- Roof of a small quadcopter's body; it also carries the power button. 200,000 a year.
- Datum: floor z = 0, origin midway between the rotors, nose to −y; mm.
- Lower body: rim at z 22, with rounded corners at (0, −71.8), (±17, −69.8), (±27, −59.6), (±29.6, −13.6), (±24, −7.5), (±24, 26), (±21.2, 57.6), (0, 61.6). Its side walls are 1.0 thick ahead of y −7.5 and 1.2 behind; down from the rim they lean in, 8.5° at y −24 and 2° behind.
- Screw holes from below, 1.6 wide: seats at z 17.9 at (±14.6, −41); cups 3.1 wide, floor z 17.7, at (±17.7, −3) and (±17.7, 50.5).
- Switch: plunger top z 25.6 at (0, 17), stroke 0.25.
- Four arm covers, 20 wide and up to z 28, enter above the rim, pointing at (±74, ±68), 29° off x in front, 31.5° behind.
- Lamps shine out at (±22.8, −63.9), z 23.
- Plugs and leads below reach z 32; propellers pass over the corners from z 44 and, with the arms folded, lie across the roof from z 40.
- Moulds have no side cores; housing walls 0.9 or more. Keep it light.

Weight and the mould rule decide most of this shell. It is moulded in ABS with a 0.9 mm roof and 1.0 mm sides that lean in 2°. The crown reaches z 35.8, above the leads and well under the blades.

The openings for arm covers and lamps are notches that run out to the rim, so the core forms them without side cores. The arm notches leave 0.12 mm round each cover.

Six bosses, 3 mm at their ends, reach down to the seats and take thread-forming screws from below, so no screw shows on top. Four tabs reach 1.8 mm inside the lower body's rim and keep the thin sides in line.

The button is part of the roof: a 10 mm disc in a 0.6 mm slot, bending on a neck 4 mm wide. Its post stops 0.3 mm above the plunger, so tolerances can't hold the switch closed.

The model, in FreeCAD:

```python
"""Top shell."""

import math
import FreeCAD as App
import Part
from FreeCAD import Vector

WALL, HULL_WALL = 0.9, 1.0  # the thinnest that fills, to keep the craft light; the sides
DRAFT, CORE_DRAFT, SHELL_DRAFT = 1.0, 0.6, 2.0
PILOT_D = 1.1
BOSS_D = 3.0
NEST = 1.0
ROTOR_X, ROTOR_Y = 74.0, 68.0
FRONT_SWEEP, REAR_SWEEP = 29.0, 31.5  # of the arms, from the x axis
REACH = 35.5  # elbow to rotor
ARMS = {
    "front left": (1, -1, 1, -FRONT_SWEEP, 69),
    "rear left": (1, 1, -1, REAR_SWEEP, 78),
    "rear right": (-1, 1, 1, 180 - REAR_SWEEP, 46),
    "front right": (-1, -1, -1, 180 + FRONT_SWEEP, 32),
}
SEAM_Z = 22.0
SHOULDER_Z = 16.0
NOSE = [(0, -71.8, 80), (17.0, -69.8, 1.6), (27.0, -59.6, 2.2), (29.6, -13.6, 1.4)]
WAIST_X, STEP_Y = 24.0, -7.5
TAIL = [(WAIST_X, 26, 250), (21.2, 57.6, 4), (0, 61.6, 70)]
FLANK_WALL = 1.2  # the hull's tall sides, by which a hand grips the craft
ROOF = [(-74, 31.1, 19.1, 30.4, 14), (-58, 33.6, 19.0, 33.0, 17), (-40, 35.0, 18.8, 34.3, 17), (-20, 35.8, 18.6, 35.1, 18),
        (0, 35.8, 18.5, 35.1, 21), (18, 35.3, 18.2, 34.6, 27), (34, 34.5, 17.7, 33.8, 34), (49, 33.2, 17.0, 32.6, 39), (64, 31.2, 16.0, 30.7, 42)]
ROOF_EDGE = 0.6  # the blend from the roof into the walls
BUTTON_Y, BUTTON_D, BUTTON_GAP, NECK_W, NECK_END_Y = 18.0, 10.0, 0.6, 4.0, 24.8
MARK_D, MARK_W, MARK_DEEP = 6.2, 0.5, 0.25  # the ring and dash sunk in the button
BUTTON_TOP_Z = 35.3
PUSHER_D, PUSHER_Y, PUSHER_GAP = 2.4, 17.0, 0.3  # the gap keeps the switch open whatever the tolerances
EYE_FROM = 3.2
EYE_TO = 13.3
EYE_TOP_Z = 28.6
NOSE_SCREW, WAIST_SCREW, TAIL_SCREW = (14.6, -41.0), (17.7, -3.0), (17.7, 50.5)
LOCATORS_Y = (-24.0, 10.0)
STUB_TIP, STUB_TIP_HALF, STUB_KNEE, STUB_HALF, STUB_SPREAD = 6.0, 5.0, 1.6, 7.5, 0.1
COVER_NOSE = [(STUB_TIP, STUB_TIP_HALF), (STUB_KNEE, STUB_HALF)]  # corners (u, v) of the tip on the +v side; u runs outward from the elbow
STUB_ROOT, STUB_SKEW = 23.3, 30.0  # the root is cut along the body
STUB_BEVEL_Z, STUB_TOP_Z, STUB_BEVEL, STUB_FALL = 26.1, 28.0, 35.0, 4.0  # the top falls away from a ridge
DECK_Z = 16.8
BOARD_T = 0.8
FLIGHT_Z = 21.0
PLUNGER_H = 3.8


def polar(r, angle):
    return r * math.cos(math.radians(angle)), r * math.sin(math.radians(angle))


def pair(*spots):
    """Each spot and its mirror image across the craft's middle."""
    return [(side * x, y) for x, y in spots for side in (1, -1)]


def mirrored(half):
    """All corners of an outline from those of its left half; a corner on the middle without a radius is none."""
    return [c for c in half if c[0] or c[2]] + [(-x, y, r) for x, y, r in reversed(half) if x]


def outline(corners, z, inset=0.0):
    """A wire at height z through corners (x, y, radius), anticlockwise, drawn in by inset."""
    points, bends = [Vector(x, y, z) for x, y, _ in corners], []
    for k, (here, (_, _, r)) in enumerate(zip(points, corners)):
        come, go = (here - points[k - 1]).normalize(), (points[(k + 1) % len(points)] - here).normalize()
        turn = math.atan2(come.cross(go).z, come.dot(go))
        left = Vector(0, 0, 1).cross(come + go).normalize()
        tip = here + left * (inset / math.cos(turn / 2))
        r = r and r - math.copysign(1, turn) * inset
        run, sag = r * math.tan(abs(turn) / 2), math.copysign(r / math.cos(turn / 2) - r, turn)
        bends.append((tip - come * run, tip + left * sag, tip + go * run, r))
    edges = []
    for k, (start, middle, end, r) in enumerate(bends):
        edges.append(Part.LineSegment(bends[k - 1][2], start).toShape())
        if r:
            edges.append(Part.Arc(start, middle, end).toShape())
    return Part.Wire(edges)


def panel(x0, x1, y0, y1):
    (x0, x1), (y0, y1) = sorted((x0, x1)), sorted((y0, y1))
    return [(x0, y0, 0), (x1, y0, 0), (x1, y1, 0), (x0, y1, 0)]


def patch(w, l, x=0.0, y=0.0):
    return panel(x - w / 2, x + w / 2, y - l / 2, y + l / 2)


def lean(height, draft):
    return height * math.tan(math.radians(draft))


def prism(corners, z0, z1, draft=DRAFT, inset=0.0):
    """The outline, laid at height z0 and extruded to z1, its sides leaning in by draft."""
    return Part.makeLoft([outline(corners, z0, inset), outline(corners, z1, inset + lean(abs(z1 - z0), draft))], True, True)


def peg(d, spot, z0, z1, draft=DRAFT):
    """A round peg of diameter d at z0, narrowing down to z1."""
    return Part.makeCone(d / 2 - lean(z0 - z1, draft), d / 2, z0 - z1, Vector(*spot, z1))


def pilots(spots, z0, z1, d=PILOT_D):
    """Holes for thread-forming screws, each with a lead-in at z0."""
    return [Part.makeCone(d / 2 + 0.15, d / 2, 0.3, Vector(x, y, z0)).fuse(
                Part.makeCylinder(d / 2, z1 - z0 - 0.3, Vector(x, y, z0 + 0.3))) for x, y in spots]


def pod_place(arm):
    side, end, _, heading, _ = ARMS[arm]
    return App.Placement(Vector(side * ROTOR_X, end * ROTOR_Y, 0), App.Rotation(Vector(0, 0, 1), heading))


def elbow_place(arm):
    return pod_place(arm) * App.Placement(Vector(-REACH, 0, 0), App.Rotation())


def handed(shape, hand):
    return shape if hand > 0 else shape.mirror(Vector(0, 0, 0), Vector(0, 1, 0))


def on_arms(shape):
    """A shape drawn at one elbow, at all four."""
    return [handed(shape, ARMS[arm][2]).transformed(elbow_place(arm).toMatrix()) for arm in ARMS]


def eye_place(side):
    """The middle of the left (side 1) or right (side -1) light window, x pointing out of it."""
    a, b = Vector(side * NOSE[1][0], NOSE[1][1], 0), Vector(side * NOSE[2][0], NOSE[2][1], 0)
    along = (b - a).normalize()
    return App.Placement(a + along * ((EYE_FROM + EYE_TO) / 2),
                         App.Rotation(Vector(0, 0, 1), math.degrees(math.atan2(-side * along.x, side * along.y))))


def on_eyes(shape):
    return [shape.transformed(eye_place(side).toMatrix()) for side in (1, -1)]


def stub_outline(longer=0.0, nose=COVER_NOSE):
    """The corners of an inner arm from above; its root is cut parallel to the body's side."""
    c, s = polar(1, STUB_SKEW)
    half = lambda u: STUB_HALF + STUB_SPREAD * (STUB_KNEE - u)
    root = lambda side: (-STUB_ROOT - longer - side * s * half(0)) / (c - side * s * STUB_SPREAD)
    return [(root(-1), -half(root(-1)), 0), (STUB_KNEE, -STUB_HALF, 0), (STUB_TIP, -STUB_TIP_HALF, 0),
            *[(u, v, 0) for u, v in nose], (root(1), half(root(1)), 0)]


def cover_body(inset=0.0, longer=4.0):
    """The outside of an arm cover, or with inset the room in it."""
    bevel_z = STUB_BEVEL_Z - inset * 0.3
    corners = stub_outline(longer)
    body = prism(corners, SEAM_Z, bevel_z, SHELL_DRAFT, inset).fuse(
        prism(corners, bevel_z, STUB_TOP_Z + 0.1, STUB_BEVEL, inset + lean(bevel_z - SEAM_Z, SHELL_DRAFT)))
    ridge, wide = STUB_TOP_Z - inset, 2 * STUB_HALF
    section = [(0, ridge), (-wide, ridge - lean(wide, STUB_FALL)), (-wide, SEAM_Z - 1),
               (wide, SEAM_Z - 1), (wide, ridge - lean(wide, STUB_FALL)), (0, ridge)]
    gable = Part.Face(Part.makePolygon([Vector(-2 * STUB_ROOT, y, z) for y, z in section]))
    return body.common(gable.extrude(Vector(4 * STUB_ROOT, 0, 0)))


def roof(lower=0.0):
    """All that lies under the shell's crown and its two sloping bands."""
    sections = []
    for y, crown, x, z, slope in ROOF:
        x, z, far = x - lean(lower, slope / 2), z - lower, 33.0
        rim = z - lean(far - x, slope)
        arc = Part.Arc(Vector(-x, y, z), Vector(0, y, crown - lower), Vector(x, y, z)).toShape()
        rest = Part.makePolygon([Vector(u, y, v) for u, v in
                                 ((x, z), (far, rim), (far, 5), (-far, 5), (-far, rim), (-x, z))])
        sections.append(Part.Wire([arc] + rest.Edges))
    return Part.makeLoft(sections, True, False, False, 8)


def shell_body(inset=0.0):
    """The outside of the top shell, or with inset the room in it."""
    corners = mirrored([*NOSE, (WAIST_X, STEP_Y, 0.6), *TAIL])
    if inset:
        # the tightest corner would run out to a point higher up, so the walls go on upright, above where they meet the roof
        side, rise = inset * HULL_WALL / WALL, 11
        upper = Part.Face(outline(corners, SEAM_Z + rise, side + lean(rise, SHELL_DRAFT)))
        walls = prism(corners, SEAM_Z, SEAM_Z + rise, SHELL_DRAFT, side).fuse(upper.extrude(Vector(0, 0, 15 - rise)))
        return walls.common(roof(inset))
    body = prism(corners, SEAM_Z, SEAM_Z + 15, SHELL_DRAFT).common(roof()).removeSplitter()
    # the roof's rim, without the two long edges between the crown and its bands
    rim = [e for e in body.Edges if e.BoundBox.ZMin > SEAM_Z + 1 and e.Length < 100]
    return body.makeFillet(ROOF_EDGE, rim)


def eye_window():
    """The light's way through the wall, narrowing upward; it starts below the rim."""
    low, half = SEAM_Z - 1, (EYE_TO - EYE_FROM) / 2
    wide, narrow = half + lean(1, 5), half - lean(EYE_TOP_Z - SEAM_Z, 5)
    section = [(-wide, low), (wide, low), (narrow, EYE_TOP_Z), (-narrow, EYE_TOP_Z), (-wide, low)]
    return Part.Face(Part.makePolygon([Vector(-4.5, y, z) for y, z in section])).extrude(Vector(6, 0, 0))


def shell_notches():
    """Where the arm covers and the light come through the shell's rim."""
    return on_arms(cover_body(-0.12, 1.0)) + on_eyes(eye_window())


def button_slot(z0, z1):
    def button(grow):
        head = Part.makeCylinder(BUTTON_D / 2 + grow, z1 - z0, Vector(0, BUTTON_Y, z0))
        neck = Part.makeBox(NECK_W + 2 * grow, NECK_END_Y - BUTTON_Y, z1 - z0, Vector(-NECK_W / 2 - grow, BUTTON_Y, z0))
        return head.fuse(neck)
    return button(BUTTON_GAP).cut(button(0))


def button_mark(z0, z1):
    middle = Vector(0, BUTTON_Y, z0)
    ring = Part.makeCylinder(MARK_D / 2, z1 - z0, middle).cut(Part.makeCylinder(MARK_D / 2 - MARK_W, z1 - z0, middle))
    ring = ring.cut(Part.makeBox(3.2, MARK_D, z1 - z0, Vector(-1.6, BUTTON_Y - MARK_D, z0)))
    dash = Part.makeBox(MARK_W, MARK_D / 2 - 0.1, z1 - z0, Vector(-MARK_W / 2, BUTTON_Y - MARK_D / 2 - 0.3, z0))
    return [ring, dash]


def flank_x(y):
    """Half the body's width at the seam, ahead of the rear arms."""
    (x0, y0, _), (x1, y1, _) = NOSE[-2:]
    return x0 + (x1 - x0) * (y - y0) / (y1 - y0) if y < STEP_Y else WAIST_X


top, deck_top = SEAM_Z + 15, DECK_Z + WALL
bosses = [(NOSE_SCREW, SHOULDER_Z + NEST + WALL), (WAIST_SCREW, deck_top), (TAIL_SCREW, deck_top)]
inside = []
for spot, z in bosses:
    for place in pair(spot):
        inside.append(peg(BOSS_D + 2 * lean(top - z, CORE_DRAFT), place, top, z, CORE_DRAFT))
for side in (1, -1):
    inside.append(prism(patch(3.0, 1.2, side * (TAIL_SCREW[0] + 2), TAIL_SCREW[1]), top, SEAM_Z + 0.2, CORE_DRAFT))
    # locators that reach into the lower body; its front walls are thinner but lean in more, so all four are set from 1.2
    for y in LOCATORS_Y:
        x = flank_x(y) - FLANK_WALL
        inside.append(prism(panel(side * (x - 1.7), side * (x + 0.35), y - 0.65, y + 0.65), top, SEAM_Z + 0.1, CORE_DRAFT))
        inside.append(prism(panel(side * (x - 1.5), side * (x - 0.15), y - 0.48, y + 0.48), SEAM_Z + 0.1, SEAM_Z - 1.8))
inside.append(peg(MARK_D + 1.6, (0, BUTTON_Y), top, BUTTON_TOP_Z - WALL - 0.35))
inside.append(peg(PUSHER_D, (0, PUSHER_Y), top, FLIGHT_Z + BOARD_T + PLUNGER_H + PUSHER_GAP))
inside = inside[0].multiFuse(inside[1:]).common(roof(WALL / 2))

shell = shell_body().cut(shell_body(WALL))
for notch in shell_notches():
    shell = shell.cut(notch)
shell = shell.fuse(inside).removeSplitter()
for spot, z in bosses:
    for hole in pilots(pair(spot), z, z + 8):
        shell = shell.cut(hole)
shell = shell.cut(button_slot(BUTTON_TOP_Z - 2, top))
for groove in button_mark(BUTTON_TOP_Z - MARK_DEEP, top):
    shell = shell.cut(groove)

result = shell.removeSplitter()
Part.show(result)
```
